A culture flask must breathe through its screw cap yet hold liquid and keep microbes out. Sizes in mm, measured down from the neck's rim.

- Neck: rigid polystyrene, 20 outside. Round two-start right-hand thread, 22 x 3, 1 deep, from 2.5 to 11.5. The bore is 18 at the mouth, then narrows on a 7° cone, passing 17.45 at 5.6. The rim is flat from 18.5 to 20 across.
- Flask body: leaves room for a skirt 27 across to reach 16 down.
- Membrane: bought disc, 11.8 x 0.2, PTFE on an HDPE backing, heat-welded by its edge from inside. The tool needs 0.4 of room all round. Gas should reach nearly its whole free face; fingers shouldn't.
- Gloved hands close it to 0.5 N m and open it with 0.4 or less.
- 4 to 60 °C, ethanol wipes, irradiated once.
- 3 million a year, at a price that leaves no room for a separate gasket.

With no gasket allowed, the cap itself must be the soft side of the seal. HDPE is softer than the neck and welds to the membrane's backing.

A ring groove 3 mm deep folds the roof down into the neck, with walls about 0.8 mm thick. From the fold hangs a free lip, 0.8 mm thick and 3.5 mm long. Its 17.7 mm edge stops where the cone is 17.45 mm, so it is squeezed by 0.25 mm. A 0.2 mm bead under the roof lands on the neck's rim as stop and second seal.

The disc sits in a 12 mm well, on a raised weld ring 11.2 mm across, which gives the tool its 0.4 mm. Six slots 1 mm wide open into a space 0.5 mm deep above it, and a small ring there keeps the disc off the roof.

Twenty-five flutes give gloves a grip. The cap is injection moulded on an unscrewing core, and eight notches in the mouth keep it from turning with the core.

CAD program (build123d, mm):

```python
"""Cap, with z = 0 at its mouth and the roof up. Closed, the neck's rim, from which the brief measures down, lies at STOP_Z = 15.1."""

from math import radians, tan
from build123d import *

DRAFT = 1
THREAD_D, PITCH, STARTS, TURNS, THREAD_START = 22, 3, 2, 1.5, 2.5
DIMPLE_DEPTH = 0.2
PIP_D = 1.2
CAP_D, CAP_H, ROOF, BAND_H, CAP_DRAFT = 26, 16.5, 1.2, 1.5, 1.2
FLUTES, FLUTE_DEPTH, CREST_D, BEVEL_H, TOP_D = 25, 0.35, 25.8, 1.6, 23.2
RING_D, RING_LIP, BOSS_D, BOSS_DROP, BOSS_R = 16.2, 0.4, 13.6, 0.4, 0.9
RING_DEPTH, FOLD_T, FOLD_DRAFT = 3, 0.8, 2  # the groove's walls fold down into the neck, clear of its bore
LIP_D, LIP_L, LIP_T, LIP_LEAD = 17.7, 3.5, 0.8, 0.3  # the seal: a free lip that hangs from the fold
BEAD_D, BEAD_W, BEAD_H = 19.2, 0.3, 0.2  # second seal and stop: a bead under the roof lands on the neck's rim
MOUTH_D = 22.8  # lead-in to the thread
NOTCHES, NOTCH_W, NOTCH_IN, NOTCH_H = 8, 1.5, 0.8, 0.5  # in the mouth: the mould holds the cap by them while its core unscrews
SLOTS, SLOT_W, SLOT_PATH = 6, 1, [(1.7, 41), (3.2, 15), (5, 0)]  # radius, angle
VENT_D, SUPPORT_D, SUPPORT_W = 9.8, 5.8, 0.6  # the circle on which the slots end, and the ring under them that backs the membrane
MARK_AT, MARK_L, MARK_W, MARK_DEPTH = 9.7, 1.8, 0.3, 0.1
WELD_W, WELD_H = 0.6, 0.2  # the raised ring to which the membrane is heat-sealed
VENT_T, PLENUM_D, PLENUM_H = 1, 10, 0.5  # the slotted roof, and the room under it through which the membrane's whole face breathes
LEAN = tan(radians(DRAFT))
LEAD = STARTS * PITCH
THREAD_END = THREAD_START + TURNS * LEAD
ROOF_Z = CAP_H - ROOF
STOP_Z = ROOF_Z - BEAD_H
FOLD_Z = CAP_H - RING_DEPTH - FOLD_T
LIP_Z = FOLD_Z - LIP_L
BOSS_Z = CAP_H - BOSS_DROP
MEMBRANE_Z = BOSS_Z - VENT_T - PLENUM_H


def polar(radius, angle):
    return Vector(radius, 0).rotate(Axis.Z, angle)


def fluted(d, z):
    """The cap's scalloped section at height z, d across its crests."""
    step = 360 / FLUTES
    with BuildSketch() as section:
        with BuildLine():
            for i in range(FLUTES):
                ThreePointArc(polar(d / 2, i * step), polar(d / 2 - FLUTE_DEPTH, (i + 0.5) * step), polar(d / 2, (i + 1) * step))
        make_face()
    return section.face().moved(Pos(Z=z))


def cap_hollow():
    """The inside of the cap, from the mouth inward: thread, roof with its bead, sealing lip, fold, and the membrane's seat. Nothing is undercut but the thread."""
    lip, well, vent, ceiling = LIP_D / 2, BOSS_D / 2 - FOLD_T, PLENUM_D / 2, MEMBRANE_Z + PLENUM_H
    with BuildPart() as hollow:
        with BuildSketch(Plane.XZ) as section:
            Polygon((0, 0), (MOUTH_D / 2, 0), (THREAD_D / 2, STOP_Z - THREAD_END), (THREAD_D / 2, ROOF_Z),
                    (RING_D / 2 + FOLD_T, ROOF_Z), (lip, FOLD_Z), (lip, LIP_Z + LIP_LEAD), (lip - LIP_LEAD / 2, LIP_Z), (lip - LIP_T, LIP_Z),
                    (lip - LIP_T - LEAN * LIP_L, FOLD_Z), (well + (MEMBRANE_Z - FOLD_Z) * tan(radians(FOLD_DRAFT)), FOLD_Z), (well, MEMBRANE_Z + WELD_H),
                    (vent + WELD_W, MEMBRANE_Z + WELD_H), (vent + WELD_W, MEMBRANE_Z), (vent, MEMBRANE_Z), (vent, ceiling), (0, ceiling), align=None)
            fillet([v for v in section.vertices() if v.X < lip - LIP_T and abs(v.Y - FOLD_Z) < LIP_LEAD], RING_LIP)
            fillet(section.vertices().group_by(Axis.Y)[-1], BEAD_H)
            with Locations((BEAD_D / 2, ROOF_Z)):
                Trapezoid(BEAD_W + 2 * BEAD_H, BEAD_H, 45, rotation=180, align=(Align.CENTER, Align.MIN), mode=Mode.SUBTRACT)
            with Locations((SUPPORT_D / 2, ceiling)):
                Rectangle(SUPPORT_W, PLENUM_H, align=(Align.CENTER, Align.MAX), mode=Mode.SUBTRACT)
        revolve()
    return hollow.part


with BuildPart() as cap:
    # Fluted skirt with a bevelled top, and the plain band at the mouth
    bevel_z, lean = CAP_H - BEVEL_H, tan(radians(CAP_DRAFT))
    loft([fluted(CREST_D, BAND_H), fluted(CREST_D - 2 * lean * (bevel_z - BAND_H), bevel_z), fluted(TOP_D, CAP_H)], ruled=True)
    with BuildSketch(Plane.XZ):
        band = CAP_D / 2 - lean * BAND_H
        Polygon((0, 0), (CAP_D / 2, 0), (band, BAND_H), (band - ROOF, BAND_H + ROOF), (0, BAND_H + ROOF), align=None)
    revolve()
    # Ring groove round the vent boss
    floor, slope = CAP_H - RING_DEPTH, RING_DEPTH * tan(radians(FOLD_DRAFT))
    with BuildSketch(Plane.XZ) as groove:
        Polygon((0, BOSS_Z), (BOSS_D / 2, BOSS_Z), (BOSS_D / 2 + slope, floor), (RING_D / 2 - slope, floor), (RING_D / 2, CAP_H),
                (CAP_D / 2, CAP_H), (CAP_D / 2, CAP_H + ROOF), (0, CAP_H + ROOF), align=None)
        fillet(groove.vertices().sort_by(Axis.X)[3:6], RING_LIP)
        fillet(groove.vertices().sort_by(Axis.X)[2], BOSS_R)
    revolve(mode=Mode.SUBTRACT)
    add(cap_hollow(), mode=Mode.SUBTRACT)
    with PolarLocations(MOUTH_D / 2, NOTCHES):
        Box(2 * NOTCH_IN, NOTCH_W, 2 * NOTCH_H, mode=Mode.SUBTRACT)
    # Vent slots, gate dimple and two index marks
    with BuildSketch(Plane.XY.offset(BOSS_Z)):
        with BuildLine(mode=Mode.PRIVATE) as path:
            ThreePointArc(*[polar(*point) for point in SLOT_PATH])
        with PolarLocations(0, SLOTS):
            SlotArc(path.edge(), SLOT_W)
        Circle(VENT_D / 2, mode=Mode.INTERSECT)
    extrude(amount=-VENT_T, mode=Mode.SUBTRACT)
    with Locations((0, 0, BOSS_Z)):
        Hole(PIP_D / 2, DIMPLE_DEPTH)
    with Locations((-MARK_AT, 0, CAP_H), (MARK_AT, 0, CAP_H)):
        Box(MARK_L, MARK_W, 2 * MARK_DEPTH, mode=Mode.SUBTRACT)

result = cap.part
```
